Visitors face the chest of this walking robot, so it needs a front cover that shows a 104 × 92 × 6 mm display and keeps hands off the computers behind. Measured from the waist seam upward and from the frame's front face forward, the frame has M3 threads 122 mm to each side of the middle at 50 and 205 mm, the side covers end 3.5 mm ahead with their flanks 157 mm from the middle, their roof at 297 and a bevel 17 wide and 18 high between the two, and the belly cover's upper edge runs flat across 56 mm ahead and slants back to the flanks at 18. The display's middle belongs at 93 mm, and the head's cameras, 37 ahead and 399 up, should see the floor close to the feet; one cover a year, indoors.

The cover must meet three neighbours, hold a display and stay out of the cameras' view, so its faces all slant differently. Printed resin, 2.5 mm thick and painted, gives that in one piece without a mould.

From the belly's edge the front leans out by 14.5° up to about 150 mm, then slopes back by 27° to the roof. The slope serves the cameras: past its edge a line of sight can fall at up to 77°. If the front went on leaning out to the roof, it would stop them at 47°.

The display lies parallel to the lower face, in a pocket 0.3 mm larger all round and 10 deep, so its glass is 4 mm below the surface and safe from knocks. It is glued on a ledge 8 mm wide and 2 thick; the window inside the ledge passes its cable.

Four bosses reach back to the frame. Their wells leave 4 mm under the heads of M3 screws.

CAD program (build123d, mm):

```python
"""Chest cover. x counts forward and z up from the hip axes: the frame's front face is at x = 72, the waist seam at z = 315."""

import math
from functools import cache
from types import SimpleNamespace as Sizes
from build123d import *

CLEAR = {1.6: 1.8, 2: 2.4, 2.5: 2.9, 3: 3.4, 4: 4.5, 5: 5.5, 6: 6.6}
CAP_HEAD = {1.6: 3, 2: 3.8, 2.5: 4.5, 3: 5.5, 4: 7, 5: 8.5, 6: 10}  # ISO 4762
PLATE = 8
FRAME_REAR = -98
FRAME_FRONT = 72
FRAME_HALF = 126
TRUNK_LOW = 118
SIDE_Y = FRAME_HALF - PLATE / 2
TRUNK_ROWS = [(TRUNK_LOW, 148, 80, 103, 110), (186, 148, 81, 109, 110), (315, 157, 90, 128, 100), (640, 157, 165, 212, 45)]
TRUNK_TOP, CHEST_SLOPE, WAIST_Z, SEAM_X, SEAM, SKIN_T = 612, [(168, 462), (95, 605)], 315, 76, 0.5, 2.5
CHEST_SCREWS_Z = (365, 520)
DISPLAY = Sizes(z=408, w=104, h=92, t=6, sunk=4)
X, Y, Z = Vector(1, 0, 0), Vector(0, 1, 0), Vector(0, 0, 1)
CUT, KEEP = Mode.SUBTRACT, Mode.INTERSECT


def axes(origin, z, x=None):
    """A frame at origin with these axes."""
    return Location(Plane(origin, x_dir=x, z_dir=z))


def heading(frame, way):
    return (frame * Pos(*way)).position - frame.position


def outline(*corners):
    """A polygon; a third number rounds that corner."""
    with BuildSketch() as sketch:
        with BuildLine():
            Polyline(*[c[:2] for c in corners], close=True)
        make_face()
        for x, y, radius in (c for c in corners if len(c) > 2):
            fillet(sketch.vertices().sort_by_distance((x, y, 0))[0], radius)
    return sketch.sketch


def rectangle(x0, y0, x1, y1, radius=0):
    return outline(*[(x, y, radius) if radius else (x, y) for x, y in ((x0, y0), (x1, y0), (x1, y1), (x0, y1))])


def band(circles, inset=0):
    """The outline of a band drawn anticlockwise round circles (x, y, radius); it passes inside those of negative radius."""
    circles = [(x, y, r - inset) for x, y, r in circles]
    normals = [math.atan2(d - b, c - a) - math.acos((r - s) / math.hypot(c - a, d - b))
               for (a, b, r), (c, d, s) in zip(circles, circles[1:] + circles[:1])]
    on = lambda circle, a: (circle[0] + circle[2] * math.cos(a), circle[1] + circle[2] * math.sin(a))
    with BuildSketch() as sketch:
        with BuildLine():
            for i, circle in enumerate(circles):
                before, after = normals[i - 1], normals[i]
                turn = (after - before) % math.tau - math.tau * (circle[2] < 0)
                if circle[2]:
                    ThreePointArc(on(circle, before), on(circle, before + turn / 2), on(circle, after))
                Line(on(circle, after), on(circles[(i + 1) % len(circles)], after))
        make_face()
    return sketch.sketch


def along_x(sketch, x0, x1, mode=Mode.ADD):
    """Extrudes a sketch in (y, z)."""
    extrude(Plane.YZ.offset(x0) * sketch, amount=x1 - x0, dir=X, mode=mode)


def along_y(sketch, y0, y1, mode=Mode.ADD):
    """Extrudes a sketch in (x, z)."""
    extrude(Plane.XZ.offset(-y0) * sketch, amount=y1 - y0, dir=Y, mode=mode)


def rods(spots, way, diameter, length, mode=Mode.ADD):
    """Cylinders that start at the spots and run against way."""
    with Locations(*[axes(spot, way) for spot in spots]):
        Cylinder(diameter / 2, length, align=(Align.CENTER, Align.CENTER, Align.MAX), mode=mode)


def drill(spots, way, diameter, depth):
    """Plain holes in a face that looks along way."""
    rods(spots, way, diameter, depth, CUT)


def wells(spots, way, m, height, floor=4):
    """Screw holes in a cover's bosses, which stand on the spots: each head lies in a well above the floor."""
    drill([Vector(s) + way * height for s in spots], way, CAP_HEAD[m] + 1.2, height - floor)
    drill([Vector(s) + way * height for s in spots], way, CLEAR[m], height)


def trunk_section(row, wall):
    _, half, flank, front, flat = row
    left = [(front - 20, flat, 20), (flank - 8, half - 8, 8), (FRAME_REAR + 5, half - 5, 5)]
    return band(left + [(x, -y, r) for x, y, r in left[::-1]], wall)


@cache
def trunk_body(wall):
    """The trunk as one solid, less wall all round: flat flanks, a faceted front, and a chest that slopes back to the neck."""
    (x0, z0), (x1, z1) = CHEST_SLOPE
    slope = lambda z: x0 + (x1 - x0) * (z - z0) / (z1 - z0) - 1.12 * wall
    top = TRUNK_TOP - wall
    with BuildPart() as body:
        loft([Pos(0, 0, row[0]) * trunk_section(row, wall) for row in TRUNK_ROWS], ruled=True)
        along_y(outline((-120, 100), (slope(400), 100), (slope(400), 400), (slope(top), top, 24), (-120, top)), -200, 200, KEEP)
        along_x(outline((-175, 100), (175, 100), (175, 574 - 1.4 * wall), (140, top + 0.5, 20), (-140, top + 0.5, 20), (-175, 574 - 1.4 * wall)), -150, 250, KEEP)
    return body.part


def trunk_cover(room, bosses, way):
    """The part of the skin that lies in room (x0, z0, x1, z1, y0, y1), with bosses that stand on the frame."""
    x0, z0, x1, z1, y0, y1 = room
    with BuildPart() as cover:
        add(trunk_body(0))
        add(trunk_body(SKIN_T), mode=CUT)
        along_y(rectangle(x0, z0, x1, z1), y0, y1, KEEP)
        with BuildPart():
            rods(bosses, -way, 12, 120)
            add(trunk_body(SKIN_T / 2), mode=KEEP)
        wells(bosses, way, 3, 120)
    return cover.part


def front_screws(heights):
    return [(FRAME_FRONT, s * SIDE_Y, z) for s in (-1, 1) for z in heights]


CHEST_LEAN = (TRUNK_ROWS[3][3] - TRUNK_ROWS[2][3]) / (TRUNK_ROWS[3][0] - TRUNK_ROWS[2][0])
DISPLAY_FRAME = axes((TRUNK_ROWS[2][3] + CHEST_LEAN * (DISPLAY.z - WAIST_Z), 0, DISPLAY.z), (1, 0, -CHEST_LEAN), Y)

w, h, t = DISPLAY.w / 2 + 0.3, DISPLAY.h / 2 + 0.3, DISPLAY.t + DISPLAY.sunk
with BuildPart() as cover:
    add(trunk_cover((SEAM_X, WAIST_Z + SEAM, 250, 620, -200, 200), front_screws(CHEST_SCREWS_Z), X))
    extrude(DISPLAY_FRAME * Pos(0, 0, -1) * rectangle(-w - 2.5, -h - 2.5, w + 2.5, h + 2.5, 6), amount=t + 1, dir=-heading(DISPLAY_FRAME, Z))
    for inset, depth in ((0, t), (8, t + 2)):  # the display's recess, and the window behind it
        extrude(DISPLAY_FRAME * Pos(0, 0, 1) * rectangle(inset - w, inset - h, w - inset, h - inset, 4), amount=depth + 1, dir=-heading(DISPLAY_FRAME, Z), mode=CUT)

result = cover.part
```
